Between the two angular contact bearings at each end of a turntable's tilt axis, a ring has to keep the inner rings apart and so set their preload. The shaft is 70 mm in diameter. The bearings' inner rings have end faces from 70 to about 80 mm diameter, with edges broken by 0.6 mm. Round the part, on the same plane, lies a fixed spacer 5 mm long with a 90 mm bore, which does the same for the outer rings. A locknut clamps the stack with about 10 kN. The bearings are greased for life and tilt slowly, ±60°. Each table has two such pairs, which makes 60 rings a year.

What matters here is length, and only against the fixed spacer round it: the difference between the two sets the preload. Both are therefore ground to length together as a pair, nominally 5 mm, rather than each to its own tolerance.

The bore is 70.1 mm, so the ring slides over the shaft without steering the bearings. The outside is 80 mm, which covers the inner rings' faces to their full height and leaves 5 mm to the fixed spacer, so the two never touch.

After the broken edges, about 3.7 mm of face width carries the clamp force. That is roughly 870 mm², so 10 kN gives about 12 MPa and the ring hardly shortens. C45 tube is turned, ground on its faces and blackened. Every edge has a 0.5 mm chamfer, so no burr can hold the faces apart.

CAD program (CadQuery, mm):

```python
"""Pitch inner spacer."""

import math
import cadquery as cq

EDGE = 0.5  # lead-in on turned edges
SLIP = 0.05  # play on each side between the spacer's bore and the shaft

# 71914 AC P4, sealed
BORE = 70
OUTSIDE = 100
BALL = 8.7
PITCH_R = (BORE + OUTSIDE) / 4
INNER_LAND = math.floor(PITCH_R - 0.3 * BALL)  # radius to which a shoulder may cover the inner ring

PITCH_SPACER = 5

result = (
    cq.Workplane("XY")
    .circle(INNER_LAND + 1)
    .circle(BORE / 2 + SLIP)
    .extrude(PITCH_SPACER)
    .faces("|Z")
    .edges()
    .chamfer(EDGE)
)
```
